On each arm of a quadcopter a speed controller must sit firmly, without its underside touching metal. Design its carrier. The arm is a flat aluminium bar 20 mm wide. The board measures 41 x 24.4 x 2 mm, with parts 1 mm high underneath that stay 11 mm or less from its centre line and, lengthwise, 13 mm or less from its middle. A capacitor, 12.5 mm in diameter and 20 mm long, lies along the arm, starting 21.3 mm from the board's middle. Two cable ties, 2.5 x 1 mm, go round carrier and arm under the board, 19.3 mm either side of its middle, and cloth tape 32 mm wide, 0.4 mm thick in two turns, wraps board and carrier. The tape only covers them: silicone on the carrier holds the board and the capacitor. The whole controller weighs about 30 g, sees up to 5 g plus rotor vibration, and may reach 80 °C. Quantity: 4,000 a year.

PA6 insulates, stands 80 °C and moulds well in thin walls, and 4,000 a year justifies a mould. The load is only 0.03 kg x 5 x 9.81 = 1.5 N, so the shape follows the neighbours.

Two ledges, 1.2 mm wide, carry the board's long edges, bedded in silicone, 3.2 mm above the arm. Under it the floor's top lies 1.4 mm above the arm, so the parts below the board clear it by 0.8 mm. The ties lie on the same floor and also have 0.8 mm above them. There the carrier narrows to the arm's 20 mm, so each tie pulls straight down the sides, in a gap of 3.4 mm between ledge and end plate.

A recess underneath, 33 mm long and 0.4 mm deep, takes the tape, and the carrier still lies flat. Both ends have a shallow round saddle for the capacitor, so the piece fits either way round. The saddle carries only the first 9.2 mm of the capacitor's 20 mm, so the silicone in it must hold the capacitor, or its leads shake off. Four ears, 6 mm high, stand at the corners with 1° of draft.

CAD program (build123d, mm):

```python
"""Cradle."""

from build123d import *

UP = (Align.CENTER, Align.CENTER, Align.MIN)
ARM_W = 20
ESC_L = 41
ESC_W = 24.4
ESC_Z = 3.2
TAPE_L, TAPE_T = 32, 0.4
CRADLE_L, CRADLE_W, CRADLE_T, CRADLE_FLOOR, CRADLE_LEDGE, EAR_W, EAR_H = 61, 26.6, 2, 1.4, 1.2, 2, 6
CAP_D = 12.5
CAP_BED = 0.1
CAP_Z = CRADLE_FLOOR + CAP_BED + CAP_D / 2


def pair(x, y):
    return [(x, y), (-x, y)]


def four(x, y):
    return pair(x, y) + pair(x, -y)


ear_x, waist_l = ESC_L / 2 + 0.4, TAPE_L + 1
with BuildPart() as cradle:
    with BuildSketch():
        RectangleRounded(CRADLE_L, CRADLE_W, 1)
        Rectangle(2 * ear_x, CRADLE_W, mode=Mode.SUBTRACT)
        Rectangle(2 * ear_x, ARM_W)
    extrude(amount=CRADLE_T)
    with BuildSketch(Plane.XY.offset(CRADLE_T)):
        with Locations(*four((CRADLE_L / 2 + ear_x) / 2, (CRADLE_W - EAR_W) / 2)):
            RectangleRounded(CRADLE_L / 2 - ear_x - 1, EAR_W, 0.9)
    extrude(amount=EAR_H - CRADLE_T, taper=1)
    Box(waist_l + 2, ESC_W, ESC_Z, align=UP)
    with BuildSketch(Plane.YZ.shift_origin((0, 0, CRADLE_FLOOR + ESC_Z / 2))):  # room for the ties and for the parts under the board
        RectangleRounded(ESC_W - 2 * CRADLE_LEDGE, ESC_Z, 0.4)
    extrude(amount=ear_x, both=True, mode=Mode.SUBTRACT)
    with Locations((0, 0, CAP_Z)):  # the capacitor's saddle, at both ends
        Cylinder(CAP_D / 2 + CAP_BED, CRADLE_L, rotation=(0, 90, 0), mode=Mode.SUBTRACT)
    Box(waist_l, CRADLE_W, TAPE_T, align=UP, mode=Mode.SUBTRACT)

result = cradle.part
```
